- Edges the long side of a robot's deck between two corner bumpers, and takes scrapes from pallets. Datum: the middle of the deck's edge, and the deck's underside.
- Deck: 10 mm thick, straight edge 394 each way. M4 threads, 7.5 deep, in its underside, 13 inside the edge, at ±110 and ±330.
- Corners: from the edge's ends the deck widens by 22, along 45 degree lines that open outward. The bumpers there stand 45 beyond the datum, and meet this part along the same lines.
- A hatch's top edge lies 22 below the datum, and swings outward.
- Frame parts under the deck come to 30 from the edge; beyond 392 from the middle, ribs come to 6.
- Indoors.
- Make 800 a year.

The section is the same all along, so it is an extrusion. PVC extrudes well with 3 mm walls and needs no paint.

The profile wraps the deck's edge: a hollow nose 23 mm wide, its top level with the bumpers and the deck, its face 22 mm behind the bumpers' faces, and a ledge 24 mm deep under the plate. M4 screws go up through the ledge's 3 mm and reach 5 mm into the deck with a length of 8. Their heads stay hidden behind the nose's outer wall. The nose is open below and ends 21 mm under the datum, 1 mm above the hatch. Its outer top edge has a radius of 6.

Both ends are sawn at 45 degrees, 0.5 mm short of the edge's ends, which makes the strip 833 mm long outside and 739 inside. The same cut keeps the ledge clear of the frame's ribs.

CAD program (CadQuery, mm):

```python
"""Side strip. x runs along the deck's edge from its middle, and y outward from the edge; z = 0 is the floor, 310 below the deck's underside."""

import cadquery as cq

DECK_X = 432
DECK_Z, DECK_T = 310, 10
DECK_TOP = DECK_Z + DECK_T
SIDE_X = 410
RAMP_Y = 416
RIM_W, RIM_STEP, RIM_Z, RIM_T, RIM_R, RIM_GAP = 23, 24, 289, 3, 6, 0.3
RIM_SCREW = 13                                   # inside the deck's edge
SIDE_STRIP_SCREWS = (-330, -110, 110, 330)
CLEAR = {3: 3.4, 4: 4.5, 5: 5.5, 6: 6.6, 8: 9, 10: 11, 12: 13.5, 14: 15.5}       # ISO 273, medium


def outline(points):
    """A closed sketch through points (u, v); a third number rounds that corner."""
    corners = [p[:2] for p in points]
    sketch = cq.Sketch().polygon(corners + corners[:1])
    for u, v, radius in (p for p in points if len(p) > 2):
        sketch = sketch.reset().vertices(cq.selectors.NearestToPointSelector((u, v, 0))).fillet(radius)
    return sketch.reset()


def strip_section():
    """Corners of the edge strips' profile: offset from the deck's edge, and height."""
    under, ceiling = DECK_Z - RIM_T, DECK_TOP - RIM_T
    return [(-RIM_STEP, RIM_Z), (RIM_T - RIM_STEP, RIM_Z), (RIM_T - RIM_STEP, under, 1.5), (RIM_GAP + RIM_T, under, 3), (RIM_GAP + RIM_T, ceiling, 1.5),
            (RIM_W - RIM_T, ceiling, RIM_R - RIM_T), (RIM_W - RIM_T, RIM_Z), (RIM_W, RIM_Z), (RIM_W, DECK_TOP, RIM_R), (RIM_GAP, DECK_TOP, 1.5),
            (RIM_GAP, DECK_Z), (-RIM_STEP, DECK_Z, 3)]


SIDE_STRIP = RAMP_Y - DECK_X + SIDE_X - 0.5
half = SIDE_STRIP
screws = SIDE_STRIP_SCREWS

plan = [(RIM_STEP - half, -RIM_STEP), (half - RIM_STEP, -RIM_STEP), (half + RIM_W, RIM_W), (-half - RIM_W, RIM_W)]
blank = cq.Workplane("XY").workplane(offset=RIM_Z).polyline(plan).close().extrude(DECK_TOP - RIM_Z)

strip = (
    cq.Workplane("YZ")
    .workplane(offset=-half - RIM_W)
    .placeSketch(outline(strip_section()))
    .extrude(2 * (half + RIM_W))
    .intersect(blank)
)

screw_holes = (
    cq.Workplane("XY")
    .workplane(offset=DECK_Z)
    .pushPoints([(x, -RIM_SCREW) for x in screws])
    .circle(CLEAR[4] / 2)
    .extrude(-RIM_T)
)

result = strip.cut(screw_holes)
```
